- Job: the outer shell of a forearm prosthesis. It joins the wearer's inner socket to the wrist.
- Datum: the wrist's axis at the level of the elbow-side brim, z toward the wrist, x toward the thumb.
- Inner socket: 76.4 x 78.4 mm outside at the brim, from x -43.2 to 33.2. Four fins on it bear on the shell's inside from about z 147 to 166.
- Five binding posts, barrel 5 and heads 10 across, join the two at (x, y, z) = (-42.6, ±11, 9), (32.6, ±11, 9) and (-5, 39.3, 27).
- Wrist ring: 52 across, bore 48.4, from z 194 to 211, with a notch 4.3 wide and 3.3 high at +y.
- Charge socket: bezel 13 x 19, body 9 x 15, at x 40.2, z 63.5.
- Electrodes: two, 18 x 27 and 9.5 thick, float in the inner socket at x -1.5, z 84, one at the front and one at the back. They reach out to y ±37.7.
- The bent elbow needs 15 mm of room at front and back of the brim, from x -18 to 8.
- Load: 440 N along z, 27 mm off the axis.
- 250 a year, each to another limb.

No two of these are alike, so any mould or lay-up form would serve once. I print the shell in PA12 powder, straight from the limb's data.

The wall is 2.5 mm. If the five posts share the pull, each bears 88 N on 5 x 2.5 mm of nylon, or 7 MPa. Round each post a flat pad 12 mm across gives the screw head a square seat on the curved wall.

At the wrist end the ring drops into a 52.3 mm seat and stands on a ledge. The bond is 16.5 mm high, about 2,700 mm², so the 440 N and their 12 N m of tilt shear it with only about 0.5 MPa. A key 4 mm wide sets the ring's angle while the glue cures. The wall round this seat thins to a little over 1 mm at the rim, which is its weak place; the ring inside supports it.

The brim is cut back by 18 mm at front and back for the elbow. The charge socket gets a seat at x 40.2 and a 9.3 x 15.3 mm opening. The seat is flat across its whole width only up to about z 64; from there to the bezel's end at z 73 the wall falls away under it, by up to about 0.3 mm, and the glue must fill that gap.

The part in CadQuery (millimetres):

```python
"""Outer socket."""

import math
import cadquery as cq

HEEL = 300
PRINT_PLAY = 0.3
RING_END = -106
RING_D = 52
RING_SKIRT_BORE = 48.4
RING_KEY = (4, 3)
SOCKET_ROWS = [(0, -46, 36, 42), (22, -46.5, 37, 42), (33, -46.5, 40, 42), (44, -45, 41.5, 42), (54, -44, 41, 42), (74, -42.5, 40, 42), (95, -40.5, 39.5, 41.5), (123, -38.5, 39, 39),
               (137, -37, 39, 37.5), (150, -34, 38.5, 35.5), (157, -32, 37, 34), (164, -30.5, 35, 32), (171, -29, 32.5, 30.5), (185, -28, 30.5, 29), (205, -27.5, 29.8, 28.5), (210.5, -27.3, 28, 27.5)]
SOCKET_WALL = 2.5
SOCKET_FULL = 2.3
BRIM_CUT = [(-40, -1), (-26, 18), (16, 18), (30, -1)]  # room for the bent elbow
BRIM_CUT_R = 14
POST_SPREAD = 11
POST_D = 5
POST_HEAD = 10
BRIM_SCREWS = [*(((-5 + k * 37.6, j * 11, 9), (k * math.cos(math.radians(POST_SPREAD)), j * math.sin(math.radians(POST_SPREAD)), 0)) for k in (-1, 1) for j in (-1, 1)), ((-5, 39.3, 27), (0, 1, 0))]
BRIM_PAD, BRIM_GRIP = 12, 2.5
ELECTRODE_AT = (-1.5, 84)
BLISTER = (22, 44, 1.2)
CHARGER_AT, CHARGER_BEZEL, CHARGER_BODY = (40.2, 63.5), (13, 19, 3), (9, 15, 7)


def section(z, x0, x1, y0, y1, n, mid):
    """The outline across Z at z: x0 to x1 wide at y = mid, y0 to y1 deep. n: 2 an ellipse, 3 full, 6 nearly square."""
    x, half, edges = (x0 + x1) / 2, (x1 - x0) / 2, []
    for deep in (y1 - mid, y0 - mid):
        turns = [k * math.pi / 400 for k in range(401)]
        rise = [abs(math.sin(t)) ** (2 / n) if 0 < k < 400 else 0 for k, t in enumerate(turns)]
        fine = [(x + half * math.copysign(abs(math.cos(t)) ** (2 / n), math.cos(t)), mid + deep * r) for t, r in zip(turns, rise)]
        run = [0]
        for a, b in zip(fine, fine[1:]):
            run.append(run[-1] + math.dist(a, b))
        points = [fine[0]]
        for k in range(1, 12):
            s = run[-1] * k / 12
            i = sum(r <= s for r in run) - 1
            t = (s - run[i]) / (run[i + 1] - run[i])
            points.append([p + (q - p) * t for p, q in zip(fine[i], fine[i + 1])])
        points.append(fine[-1])
        ways = [cq.Vector(0, math.copysign(run[-1] / 12, way * deep), 0) for way in (1, -1)]
        edges.append(cq.Edge.makeSpline([cq.Vector(*p, z) for p in points], tangents=ways, parameters=list(range(13)), scale=False))
    return cq.Wire.assembleEdges(edges)


def even(rows, count):
    """Rows at even steps, on curves that pass through the given ones and never overshoot them."""
    steps = [math.hypot(b[0] - a[0], max(abs(v - u) for u, v in zip(a[1:5], b[1:5]))) for a, b in zip(rows, rows[1:])]
    rates = [[(v - u) / h for u, v in zip(a, b)] for a, b, h in zip(rows, rows[1:], steps)]
    slopes = [rates[0], *([2 * p * q / (p + q) if p * q > 0 else 0 for p, q in zip(a, b)] for a, b in zip(rates, rates[1:])), rates[-1]]
    out = []
    for i in range(count):
        s, k = i * sum(steps) / (count - 1), 0
        while k < len(steps) - 1 and s > steps[k]:
            s, k = s - steps[k], k + 1
        t, h = s / steps[k], steps[k]
        out.append([(1 + 2 * t) * (1 - t) ** 2 * a + t * (1 - t) ** 2 * h * p + t * t * (3 - 2 * t) * b + t * t * (t - 1) * h * q for a, b, p, q in zip(rows[k], rows[k + 1], slopes[k], slopes[k + 1])])
    return out


def body(rows, wall=0.0, count=20):
    """A smooth solid along Z through rows (z, x0, x1, y0, y1, fullness, y of the widest line).
    wall: the room inside, which runs past the open ends."""
    if wall:
        near = [(rows[max(k - 1, 0)], rows[min(k + 1, len(rows) - 1)]) for k in range(len(rows))]
        rows = [(r[0], *(r[i] + wall * math.hypot(1, (b[i] - a[i]) / (b[0] - a[0])) * (1 if i % 2 else -1) for i in range(1, 5)), *r[5:]) for r, (a, b) in zip(rows, near)]
        rows = [(rows[0][0] - 0.5, *rows[0][1:]), *rows[1:-1], (rows[-1][0] + 0.5, *rows[-1][1:])]
    return cq.Workplane(obj=cq.Solid.makeLoft([section(*r) for r in even(rows, count)]))


def socket_rows(rows):
    return [(z, x0, x1, -deep, deep, SOCKET_FULL if z < 160 else 2, 0.3) for z, x0, x1, deep in rows]


def rounded(width, height, radius):
    return cq.Sketch().rect(width, height).vertices().fillet(radius)


def brim_pads(part):
    """Flat pads for the brim screws, on the outer wall."""
    for point, out in BRIM_SCREWS:
        seat = cq.Workplane(cq.Plane(origin=point, normal=out))
        part = (
            part.union(seat.circle(BRIM_PAD / 2).extrude(BRIM_GRIP, combine=False))
            .cut(seat.circle(BRIM_PAD / 2 + 0.2).extrude(-3, combine=False))
            .cut(seat.circle(POST_D / 2 + 0.1).extrude(6, combine=False))
            .cut(seat.workplane(offset=BRIM_GRIP).circle(POST_HEAD / 2 + 0.2).extrude(3, combine=False))
        )
    return part


rows = socket_rows(SOCKET_ROWS)
skirt = HEEL + RING_END
socket = body(rows, count=40)

for k in (-1, 1):  # low blisters over the electrodes
    foot = rounded(BLISTER[0] + 3, BLISTER[1] + 3, 7).moved(cq.Location(cq.Vector(*ELECTRODE_AT, k * (SOCKET_ROWS[5][3] - 3))))
    top = rounded(BLISTER[0] - 3, BLISTER[1] - 3, 4).moved(cq.Location(cq.Vector(*ELECTRODE_AT, k * (SOCKET_ROWS[5][3] + BLISTER[2] - 0.9))))
    socket = socket.union(cq.Workplane("XZ").placeSketch(foot, top).loft())

room = body(rows, SOCKET_WALL, count=40).cut(
    cq.Workplane("XY", origin=(0, 0, skirt - SOCKET_WALL)).box(90, 90, 30, centered=(True, True, False))
)
socket = socket.cut(room)

# the lamination ring's seat, with its ledge and key
socket = socket.cut(cq.Workplane("XY", origin=(0, 0, skirt)).circle(RING_D / 2 + PRINT_PLAY / 2).extrude(30))
socket = socket.cut(cq.Workplane("XY", origin=(0, 0, skirt)).circle(RING_SKIRT_BORE / 2).extrude(-2 * SOCKET_WALL))
socket = socket.union(
    cq.Workplane("XY", origin=(0, RING_SKIRT_BORE / 2, skirt)).box(RING_KEY[0], 2.5, RING_KEY[1], centered=(True, False, False))
)

brim = cq.Workplane("XZ").polyline(BRIM_CUT).close().extrude(50, both=True).edges("|Y and >Z").fillet(BRIM_CUT_R)
socket = socket.cut(brim)

bezel = (
    cq.Workplane("YZ", origin=(CHARGER_AT[0], 0, CHARGER_AT[1]))
    .placeSketch(rounded(CHARGER_BEZEL[0] + 0.4, CHARGER_BEZEL[1] + 0.4, 3.2))
    .extrude(3)
)
socket = socket.cut(bezel)
socket = socket.cut(
    cq.Workplane("XY", origin=(CHARGER_AT[0], 0, CHARGER_AT[1])).box(12, CHARGER_BODY[0] + PRINT_PLAY, CHARGER_BODY[1] + PRINT_PLAY)
)

result = brim_pads(socket)
```
